This side plate holds one track's wheels and joins them to the machine's body and brush. Datum: machine's middle, at axle height; x to the rear, y up, in mm.

- Drive bearing housing at (320, 0): the motor flange's 51.7 pilot passes through into it, four M5 at 45° and two 4 mm dowels at 0° and 180°, on a 68 circle.
- Front axle, M8: x −350, adjustable 6 forward and 15 back. Its tensioner: two M5 screws at (−407, ±14), entering from the inboard side.
- Roller axles, M5: x 145, −15, −175, y −28.6. Spacers, M6: same x, y 26.
- Body: M8 at x ±75 and ±125, y −18.
- Brush arm: M6 pivot at (−285, 0); M8 carriage bolt, 8 mm square neck, 162 ahead, swings 4° down to 10° up.
- Arm stop: M5 at (−244, 32) and (−226, 32).

Lifting puts 125 N upward at x −490. Stay behind x −480 and above y −47. Wet, outdoors; 24 a year.

Nearly everything here is a hole in one plane, so a laser-cut plate holds all the positions in one cut. I take 6 mm 6061-T6, 831 × 80 mm. The thickness gives the tensioner's M5 screws 6 mm of thread. Only those threads and the dowel holes, 3.98 mm for a press fit, are finished in a jig.

Three windows, 46 mm high, save weight between the holes. At the front one the lift bends the plate with 125 N × 262 mm = 33 Nm. Two 17 mm rails are left there, and the upper one also has the arm stop's holes. Together they have about 3,600 mm³, so 9 MPa.

The front axle gets a 9 mm slot with 21 mm of travel. The brush clamp's slot is an arc about the pivot, also 9 mm wide. Its ends are cut straight, 4 mm beyond the bolt's last positions, so the square neck stops flat against them. Red powder coating protects the plate, with the fits masked.

The part in build123d (millimetres):

```python
"""Inner plate."""

from functools import cache
from math import cos, radians, sin
from build123d import *

CLEAR = {3: 3.4, 4: 4.5, 5: 5.5, 6: 6.6, 8: 9}  # ISO 273 medium
TIGHT_METAL = 0.02
AXLE_Z = 87
DRIVE_Y = 320
WHEELBASE = 670
IDLER_Y = DRIVE_Y - WHEELBASE
PULLEY_R = 69.1
TOOTH_H = 2.5
PLATE_T = 6
PLATE_H = 80
PLATE_TAIL = 365
INNER_NOSE = -466
WINDOW_H = 46
INNER_WINDOWS = [(222, 96), (28, 56), (-228, 64)]
ROLLER_D = 76
ROLLER_STEP = 160
ROLLER_YS = [DRIVE_Y - WHEELBASE / 2 + k * ROLLER_STEP for k in (1, 0, -1)]
ROLLER_Z = AXLE_Z - PULLEY_R + TOOTH_H + ROLLER_D / 2
SPACER_Z = 113
HOUSING_BOLT_R = 34
HOUSING_RECESS = 52
DOWEL_D = 4
SLACKEN = 15
TAKE_UP = 6
SLIDE_FRONT = 42
BLOCK_W = 16
BLOCK_HOLE = 14
TENSION_SLOT = (IDLER_Y + (SLACKEN - TAKE_UP) / 2, SLACKEN + TAKE_UP)  # middle, length
BLOCK_Y = IDLER_Y - SLIDE_FRONT - TAKE_UP - 1 - BLOCK_W / 2
CROSS_Y = 100
CROSS_Z = 69
TAB_HOLE = 25
BOX_BOLT_YS = [side * CROSS_Y + k * TAB_HOLE for side in (-1, 1) for k in (-1, 1)]
PIVOT_Y, CLAMP_R, LIFT = -285, 162, (-4, 10)
ARM_TAIL = 50
STOP_H = 16
STOP_HOLE = 9
STOP_Y = PIVOT_Y + ARM_TAIL
STOP_Z = AXLE_Z + (PLATE_H - STOP_H) / 2
CUT = Mode.SUBTRACT


def polar(r, angle, about=(0, 0)):
    return (about[0] + r * cos(radians(angle)), about[1] + r * sin(radians(angle)))


def bolt_circle(r, count, start=0):
    return [polar(r, start + 360 * k / count) for k in range(count)]


def holes(d, points, plane=Plane.XY):
    with BuildSketch(plane) as pattern:
        with Locations(*points):
            Circle(d / 2)
    return pattern.sketch


def ears(middle, x=0, y=0):
    return [(middle[0] + side * x, middle[1] + side * y) for side in (-1, 1)]


HOUSING_BOLTS = bolt_circle(HOUSING_BOLT_R, 4, 45)
HOUSING_DOWELS = bolt_circle(HOUSING_BOLT_R, 2)
BLOCK_SCREWS = [(BLOCK_Y, side * BLOCK_HOLE) for side in (-1, 1)]
STOP_SCREWS = ears((STOP_Y, STOP_Z - AXLE_Z), x=STOP_HOLE)


def at_drive(points):
    return [(DRIVE_Y + x, y) for x, y in points]


def side_plate(nose, nose_r, windows):
    """The outline, the windows and some of the holes. x points to the machine's rear and y up, from its middle at axle height."""
    with BuildSketch() as plate:
        with Locations((nose, 0)):
            Rectangle(PLATE_TAIL - nose, PLATE_H, align=(Align.MIN, Align.CENTER))
        fillet(plate.vertices().group_by(Axis.X)[-1], 32)
        fillet(plate.vertices().group_by(Axis.X)[0], nose_r)
        for y, length in windows:
            with Locations((y, 0)):
                SlotOverall(length, WINDOW_H, mode=CUT)
        with Locations((TENSION_SLOT[0], 0)):
            SlotCenterToCenter(TENSION_SLOT[1], CLEAR[8], mode=CUT)
        add(holes(CLEAR[5], [(y, ROLLER_Z - AXLE_Z) for y in ROLLER_YS]), mode=CUT)
        add(holes(CLEAR[6], [(y, SPACER_Z - AXLE_Z) for y in ROLLER_YS]), mode=CUT)
        add([holes(DOWEL_D - TIGHT_METAL, at_drive(HOUSING_DOWELS)), holes(5, BLOCK_SCREWS)], mode=CUT)
    return plate.sketch


@cache
def make_inner_plate():
    with BuildPart() as part:
        with BuildSketch():
            add(side_plate(INNER_NOSE, 12, INNER_WINDOWS))
            add([holes(HOUSING_RECESS + 0.8, [(DRIVE_Y, 0)]), holes(CLEAR[5], at_drive(HOUSING_BOLTS)), holes(CLEAR[6], [(PIVOT_Y, 0)])], mode=CUT)
            add([holes(CLEAR[8], [(y, CROSS_Z - AXLE_Z) for y in BOX_BOLT_YS]), holes(CLEAR[5], STOP_SCREWS)], mode=CUT)
            with BuildLine():  # the brush clamp's slot; its ends stop the bolt's square neck
                ends = [[(Pos(PIVOT_Y, 0) * Rot(0, 0, -lift) * Pos(-r, 4 * way)).position for r in (CLAMP_R - 4.5, CLAMP_R + 4.5)] for lift, way in zip(LIFT, (-1, 1))]
                for low, high in zip(*ends):
                    RadiusArc(low, high, (low - Vector(PIVOT_Y, 0)).length)
                for a, b in ends:
                    Line(a, b)
            make_face(mode=CUT)
        extrude(amount=PLATE_T)
    return part.part


result = make_inner_plate()
```
